- Passes a small gear motor's torque from its shaft to a slipping tolerance ring, which protects the gears when someone forces a door or lid.
- Heights count from the motor's face.
- Shaft: 6 mm, with a flat 2.5 mm from its centre between heights 3 and 14, where it ends.
- Ring: for a 12 mm shaft, 10 mm long; slips at 2.5 N m. It sits in a 13.5 mm bore that runs from height 2 to 14.5, and the hub must stay inside that bore.
- The ring may slip on the hub's surface.
- Nothing may need setting by hand.
- 180 a year.

The ring fixes the outside at 12 mm. I make the hub 11 mm long, from height 3 to 14, so it uses the whole of the shaft's flat. That also leaves 0.5 mm beyond each end of the ring for a chamfer, over which the ring is pushed on.

Torque goes through a D-shaped bore, so there is no set screw to adjust or work loose. At 2.5 N m the loaded half of the flat is 1.66 mm wide and its force acts about 1.1 mm from the centre: 2,500/1.1 = 2,270 N on 1.66 x 11 mm, or some 125 MPa on average and about twice that at the flat's edge. That is close to the yield of stainless 303, so the edge may bed in slightly while the ring slips. The steel turns freely, and stands the ring's rubbing better than aluminium would.

The hub is turned, drilled 4.9 mm and parted off, then a D-shaped broach opens the bore. The flat stands only 2.52 mm from the centre, so a drill over 5.04 mm would cut it away. The bore has 0.04 mm of play on the shaft, and a small lead-in at the motor's end.

The part in build123d (millimetres):

```python
"""Drive hub."""

from build123d import *

SHAFT_D, SHAFT_FLAT, FLAT_FROM, SHAFT_END = 6, 2.5, 3, 14  # of the gear motor
SLIP_BORE = 12
HIGH = (Align.CENTER, Align.CENTER, Align.MAX)


def lead_in(places, d, size=0.5):
    with Locations(*places):
        Cone(d / 2, d / 2 + size, size, align=HIGH, mode=Mode.SUBTRACT)


def down(points, z):
    return [Location((x, y, z), (180, 0, 0)) for x, y in points]


def turned(profile):
    """A solid of revolution about Z through the points r, z."""
    with BuildPart() as part:
        with BuildSketch(Plane.XZ):
            Polygon(*profile, align=None)
        revolve(axis=Axis.Z)
    return part.part


def hub_bore():
    """The gear motor's shaft with its flat, and 0.04 of play."""
    with BuildSketch() as bore:
        Circle(SHAFT_D / 2 + 0.02)
        with Locations((SHAFT_FLAT + 0.02, 0)):
            Rectangle(SHAFT_D, SHAFT_D, align=(Align.MIN, Align.CENTER), mode=Mode.SUBTRACT)
    return bore.sketch


def make_pin(d, z0, z1):
    return turned([(0, z0), (d / 2 - 0.5, z0), (d / 2, z0 + 0.5), (d / 2, z1 - 0.5), (d / 2 - 0.5, z1), (0, z1)])


with BuildPart() as hub:
    add(make_pin(SLIP_BORE, FLAT_FROM, SHAFT_END))
    extrude(hub_bore(), amount=SHAFT_END, dir=(0, 0, 1), mode=Mode.SUBTRACT)
    lead_in(down([(0, 0)], FLAT_FROM), 2 * SHAFT_FLAT, 0.4)

result = hub.part
```
